Under each pole of a three-pole circuit breaker, a pair of these parts carries the crank that lifts the contact. They hang from the box's top, one on each side of the crank.

Sizes are from the pole's upright axis and the underside of the box's top:

- Two M10 pole bolts, 62 mm out from the crank's middle plane and 62 mm to either side.
- Pivot pins Ø12: 40 mm to either side, 61 mm down.
- Bars Ø16: 40 mm to either side, 31 mm down.
- The crank reaches 17.5 mm from its middle plane; other plates begin at 28 mm.
- On the axis, a pin with ends of Ø16 reaches 21.3 mm from that plane. It moves between 51 and 69 mm down, and is fitted from the side.
- Worst pull on one part: about 1,600 N down (1,000 from the contact, 600 from springs and the drive that hang there too).
- Dry box; 10,000 operations; 3,600 a year.

The bolts stand 62 mm out and the crank needs its support close beside it, so the part is an angle: a flange under the box's top and a web 18 mm from the middle plane, 0.5 mm clear of the crank.

It is laser-cut from 4 mm S235, folded and zinc plated. The pull bends the flange most at the bolts: 1,600 N × 42 mm / 347 mm³ = 194 MPa if the whole width shares it, which is to be tested. At 3 mm thick that would be 345 MPa, and it would yield.

The bores for pins and bars are reamed after folding, in a jig that locates on the flange, because one pin has to pass through both parts of a pair. They lie evenly about the middle, so the same part, turned round, serves either side.

A slot 24 mm wide, open at the bottom, lets the moving pin be pushed in and gives its ends room to travel. The flange is 152 mm wide; the web below it narrows to 108 mm.

The part in build123d (millimetres):

```python
"""Cheek. Two hang under each pole, on its bolts; they carry the bell crank, the springs' anchors and the mechanism.

z points up, and the underside of the box's top is at z = 206 (CEILING); the pole's axis is x = y = 0, and the crank's middle plane is y = 0.
"""

from math import atan2, cos, degrees, dist, radians, sin
from build123d import *

def polar(radius, angle, centre=(0, 0)):
    return (centre[0] + radius * cos(radians(angle)), centre[1] + radius * sin(radians(angle)))


def heading(start, end):
    return degrees(atan2(end[1] - start[1], end[0] - start[0]))


CLEAR = {3: 3.4, 4: 4.5, 5: 5.5, 6: 6.6, 8: 9, 10: 11, 12: 13.5}
BOX_TOP = 209
BOX_T = 3
CEILING = BOX_TOP - BOX_T
POLE_BOLTS = [(x, y) for y in (-62, 62) for x in (-62, 62)]
PIVOT_OFFSET = 40
PIVOT_Z = 145
PIVOT_D = 12
BAR_IN = 18
BAR_T = 4
ANCHOR_AT = (-PIVOT_OFFSET, 175)
ANCHOR_D = 16
CUT = Mode.SUBTRACT


def outline(points, plane=Plane.XY):
    """A polygon; a third number rounds that corner."""
    with BuildSketch(plane) as sketch:
        Polygon(*[p[:2] for p in points], align=None)
        for radius in sorted({p[2] for p in points if any(p[2:])}):
            corners = [p[:2] for p in points if p[2:] == (radius,)]
            fillet([v for v in sketch.vertices() if any(dist(c, (v.X, v.Y)) < 1e-5 for c in corners)], radius)
    return sketch.sketch


def folded(points, thickness, radius, plane):
    """The section of a bent strip; the metal lies to the left of the points."""
    ways = [heading(a, b) for a, b in zip(points, points[1:])]
    near, far = [points[0]], [polar(thickness, ways[0] + 90, points[0])]
    for point, before, after in zip(points[1:], ways, ways[1:]):
        turn = (after - before + 180) % 360 - 180
        near.append((*point, radius + thickness * (turn > 0)))
        far.append((*polar(thickness / cos(radians(turn / 2)), before + turn / 2 + 90, point), radius + thickness * (turn < 0)))
    return outline([*near, points[-1], polar(thickness, ways[-1] + 90, points[-1]), *far[::-1]], plane)


def round_bar(diameter, start, end, at=((0, 0),), plane=Plane.XY, mode=Mode.ADD):
    with BuildSketch(plane.offset(start)) as sketch:
        with Locations(*at):
            Circle(diameter / 2)
    extrude(sketch.sketch, end - start, mode=mode)


def holes(diameter, at=((0, 0),), start=-1000, end=1000, plane=Plane.XY):
    round_bar(diameter, start, end, at, plane, CUT)


def slots(length, width, at, angle=0, plane=Plane.XY):
    with BuildSketch(plane) as sketch:
        with Locations(*at):
            SlotOverall(length, width, rotation=angle)
    extrude(sketch.sketch, 30, both=True, mode=CUT)


half, web, bottom = 76, PIVOT_OFFSET + 14, PIVOT_Z - 15
with BuildPart() as piece:
    extrude(folded([(half, CEILING), (BAR_IN, CEILING), (BAR_IN, bottom)], BAR_T, BAR_T, Plane.YZ), half, both=True)
    for side in (-1, 1):
        extrude(outline([(side * web, bottom), (side * half, bottom), (side * half, CEILING - 12), (side * web, CEILING - 20, 5)], Plane.XZ), -half, mode=CUT)
    slots(60, 24, [(0, bottom + 8)], 90, Plane.XZ)
    holes(PIVOT_D, [(side * PIVOT_OFFSET, PIVOT_Z) for side in (-1, 1)], plane=Plane.XZ)
    holes(ANCHOR_D, [(side * ANCHOR_AT[0], ANCHOR_AT[1]) for side in (-1, 1)], plane=Plane.XZ)
    holes(CLEAR[10], POLE_BOLTS[2:])

result = piece.part
```
